Wheel and hub that turn a drone's propeller on a fixed 3 mm shaft. Heights are from the body's seam.

- Pinion: brass, 11 teeth, module 0.5, 20°, shift +0.3, 18.35 mm from the shaft, spanning z 13.3 to 18.8. Ratio about 5.6 to 1.
- Two bearings, 3 x 6 x 2.5; the lower one's inner ring rests on a support at z 14.
- Propeller: drops on from above, its underside at z 30, and must be driven positively. Another bearing starts at z 39.
- The body's dome has a 12 mm hole round the axis at z 26.1 to 27.5.
- A motor screw lies under the wheel, 12.15 mm from the axis, its head at z 13.1. A driver must reach it from above.
- 42 mN m at 4,900 rpm. The pinion gives about 29 mN m if the rotor is blocked.
- Four per craft, 400,000 a year.

A blocked rotor is the worst load: 29 mN m on the pinion's 2.75 mm pitch radius is 10.5 N. On a 4 mm face of module 0.5, with a form factor of 0.4, that bends the tooth at 10.5 / (4 x 0.5 x 0.4) = 13 MPa, which acetal takes easily, and it runs dry against brass.

Sixty-two teeth with a shift of -0.1 fit the centres. Wheel and hub are one moulding. Teeth and the lower bearing's seat lie in the same half of the mould, so they run true to each other.

The hub rises to z 37.5 with a bearing pressed in each end, 21 mm apart between centres, which keeps the propeller from rocking. Its upper part is 9.2 mm across with two flats 8.2 mm apart to drive the propeller, tapered by half a degree so that it slides on.

A 1.4 mm web joins hub and rim. Six 5 mm holes through it let a driver down to the motor's screw.

CAD program (build123d, mm):

```python
"""Main gear."""

import math
from build123d import *

DRAFT = 0.7
MODULE = 0.5
GEAR_TEETH = 62
GEAR_SHIFT = -0.1
BACKLASH = 0.1
PRESSURE_ANGLE = 20
GEAR_Z, GEAR_WIDTH, GEAR_RIM_R, GEAR_WEB, GEAR_HOLES, GEAR_HOLE_D, GEAR_HOLE_R = 14, 4, 13.5, 1.4, 6, 5, 11.2  # a driver reaches the motor's screw through the holes
HUB_D = 10
HUB_DRIVE_D = 9.2
HUB_FLATS = 8.2
HUB_TOP = 37.5
HUB_BORE = 5
BEARING_D = 6
BEARING_WIDTH = 2.5
BEARING_PRESS = 0.05
PROP_BOTTOM = 30


def slope(angle):
    return math.tan(math.radians(angle))


def peg(d, z0, z1, draft=DRAFT):
    """A round post or hole, d across at z0, that widens toward z1."""
    base = Plane((0, 0, z0), z_dir=(0, 0, math.copysign(1, z1 - z0)))
    high = abs(z1 - z0)
    return Solid.make_cone(d / 2, d / 2 + high * slope(draft), high, base) if draft else Solid.make_cylinder(d / 2, high, base)


def drafted(outline, z0, z1, draft=DRAFT):
    """A prism that has the outline at z0 and widens toward z1, or narrows if the draft is negative."""
    rim = outline.face().outer_wire()
    if draft > 0:
        rim, z0, z1 = rim.offset_2d(abs(z1 - z0) * slope(draft), Kind.INTERSECTION), z1, z0
    base = Face(rim).moved(Location((0, 0, z0)))
    way = Vector(0, 0, z1 - z0)
    base = base if base.normal_at().dot(way) > 0 else -base
    return Solid.extrude_taper(base, way, abs(draft)) if draft else Solid.extrude(base, way)


def patch(x0, x1, y0, y1, corner=0):
    with BuildSketch() as outline:
        with Locations(((x0 + x1) / 2, (y0 + y1) / 2)):
            if corner:
                RectangleRounded(abs(x1 - x0), abs(y1 - y0), corner)
            else:
                Rectangle(abs(x1 - x0), abs(y1 - y0))
    return outline.sketch


def rib(x0, x1, y0, y1, z0, z1, draft=DRAFT, corner=0):
    return drafted(patch(x0, x1, y0, y1, corner), z0, z1, draft)


def hub_drive(more=0):
    """The gear's hub where its two flats drive the propeller."""
    with BuildPart() as drive:
        add(peg(HUB_DRIVE_D + more, PROP_BOTTOM - 0.3, HUB_TOP, -0.5))
        add(rib(-HUB_D, HUB_D, -(HUB_FLATS + more) / 2, (HUB_FLATS + more) / 2, PROP_BOTTOM - 0.3, HUB_TOP, -0.5), mode=Mode.INTERSECT)
    return drive.part


def bearing_seat(mouth, way):
    """A press fit for an MR63, with its lead-in."""
    seat = BEARING_D - BEARING_PRESS
    return [peg(seat, mouth, mouth + way * BEARING_WIDTH, 0), peg(seat, mouth + way * 0.3, mouth, 30)]


def teeth(count, shift):
    """Outline of an involute spur gear, with a tooth on +x."""
    pitch, alpha = MODULE * count / 2, math.radians(PRESSURE_ANGLE)
    base, tip, root = pitch * math.cos(alpha), pitch + MODULE * (1 + shift), pitch - MODULE * (1.25 - shift)
    involute = lambda a: math.tan(a) - a
    thick = MODULE * (math.pi / 2 + 2 * shift * math.tan(alpha)) - BACKLASH / 2
    half = lambda r: thick / (2 * pitch) + involute(alpha) - involute(math.acos(min(base / r, 1)))
    spot = lambda r, a: (r * math.cos(a), r * math.sin(a))
    radii = (root, (root + tip) / 2, tip)
    with BuildSketch() as outline:
        with BuildLine():
            for k in range(count):
                a, b = 2 * math.pi * k / count, 2 * math.pi * (k + 1) / count
                ThreePointArc([spot(r, a - half(r)) for r in radii])
                ThreePointArc([spot(tip, a + s * half(tip)) for s in (-1, 0, 1)])
                ThreePointArc([spot(r, a + half(r)) for r in radii[::-1]])
                ThreePointArc([spot(root, t) for t in (a + half(root), (a + b) / 2, b - half(root))])
        make_face()
    return outline.sketch


top, web = GEAR_Z + GEAR_WIDTH, GEAR_Z + (GEAR_WIDTH - GEAR_WEB) / 2
with BuildPart() as gear:
    with BuildSketch(Plane.XY.offset(GEAR_Z)):
        add(teeth(GEAR_TEETH, GEAR_SHIFT))
    extrude(amount=GEAR_WIDTH)
    add([peg(2 * GEAR_RIM_R, web, GEAR_Z, 3), peg(2 * GEAR_RIM_R, web + GEAR_WEB, top, 3)], mode=Mode.SUBTRACT)
    add([peg(HUB_D, PROP_BOTTOM - 0.3, web + GEAR_WEB, 0.6), peg(HUB_D, GEAR_Z, web, 3), hub_drive()])
    chamfer(gear.edges().group_by(Axis.Z)[-1], 0.3)
    with PolarLocations(GEAR_HOLE_R, GEAR_HOLES):
        add(peg(GEAR_HOLE_D, GEAR_Z, top, 0), mode=Mode.SUBTRACT)
    add(peg(HUB_BORE, GEAR_Z + BEARING_WIDTH, HUB_TOP, -0.5), mode=Mode.SUBTRACT)
    add([*bearing_seat(GEAR_Z, 1), *bearing_seat(HUB_TOP, -1)], mode=Mode.SUBTRACT)

result = gear.part
```
